- Joins the supply hose to the hollow handle of a washing brush.
- Datum: the handle's end face.
- Handle: ABS, with a G1/8 thread from 2 to 9.2 mm deep. The first 2 mm is a plain mouth, 10.4 mm across, where an 8 x 1.5 O-ring has to seal.
- Hose: rubber, 9 mm bore, 14 mm outside. A crimped ear clamp, 7 mm wide, is centred 13 mm out from the face.
- Tightened with a spanner.
- Flow: 3.5 L/min. The pump gives 1.4 m of head at no flow, and about 0.3 m of that is lift.
- Load: the hose may pull 10 N sideways, up to 25 mm out from the face.
- Water-based cleaners up to 35 °C, with oil and fine grit; handled wet.
- Yearly number: 20,000.

Head is scarce, so the bore comes first. At 3.5 L/min a 6 mm bore runs at 2.1 m/s, a velocity head of 0.22 m. A 4 mm bore would need 1.1 m of the 1.4 m, so I keep 6 mm right through.

That leaves thin walls: 1.5 mm at the barbs' roots and 1 mm in the thread relief. They also have to carry a small thread and a crimped clamp, so I use brass, turned from 7/16 inch hexagon bar and nickel plated. The bar's own flats take the spanner. In the relief, a 10 N pull gives 10 x 27 / 34 = 8 MPa, which is little for brass.

The relief is 8 mm across and 2 mm wide, and doubles as the O-ring's groove. In the 10.4 mm mouth it leaves 1.2 mm for a 1.5 mm ring, a 20% squeeze.

Three barbs, 10.2 mm across, stretch the 9 mm hose. They slope gently towards the tip and steeply towards the hexagon, so the hose goes on more easily than it comes off.

The model, in FreeCAD:

```python
"""Hose tail."""

import math
import FreeCAD as App
import Part
from FreeCAD import Vector

HOSE_BORE = 9
BARB_D = 10.2
BARB_PITCH = 5
BARBS = 3
BARB_BORE = 6
BARB_L = 20
TAIL_AF, TAIL_H, TAIL_L, TAIL_CHAMFER = 11.112, 5, 8, 0.55  # 7/16 inch bar
TAIL_RELIEF = (4, 2)
TAIL_CORNER = TAIL_AF / 2 / math.cos(math.radians(30))
G18_D = 9.73


def turned(points):
    """A closed (r, z) outline revolved about z."""
    outline = Part.makePolygon([Vector(r, 0, z) for r, z in points + points[:1]])
    return Part.Face(outline).revolve(Vector(0, 0, 0), Vector(0, 0, 1), 360)


def barb_outline(z):
    """The (r, z) outline of a spigot for the hose, from its root at z to its tip."""
    root, first = HOSE_BORE / 2, z + BARB_L - BARBS * BARB_PITCH
    points = [(root, z)]
    for k in range(BARBS):
        points += [(root, first + k * BARB_PITCH), (BARB_D / 2, first + k * BARB_PITCH + 1)]
    return points + [(root - 0.1, z + BARB_L)]


def make_hose_tail():
    root, width = TAIL_RELIEF
    tail = turned([(BARB_BORE / 2, -TAIL_L), (G18_D / 2 - TAIL_CHAMFER, -TAIL_L), (G18_D / 2, TAIL_CHAMFER - TAIL_L), (G18_D / 2, -width), (root, -width), (root, 0),
                   (TAIL_CORNER + 0.1, 0), (TAIL_CORNER + 0.1, TAIL_H - TAIL_CHAMFER), (TAIL_AF / 2, TAIL_H), *barb_outline(TAIL_H), (BARB_BORE / 2, TAIL_H + BARB_L)])
    corners = [Vector(TAIL_CORNER * math.cos(math.radians(60 * k)), TAIL_CORNER * math.sin(math.radians(60 * k)), -40) for k in range(6)]
    hexagon = Part.Face(Part.makePolygon(corners + corners[:1]))
    return tail.common(hexagon.extrude(Vector(0, 0, 80))).removeSplitter()


result = make_hose_tail()
Part.show(result)
```
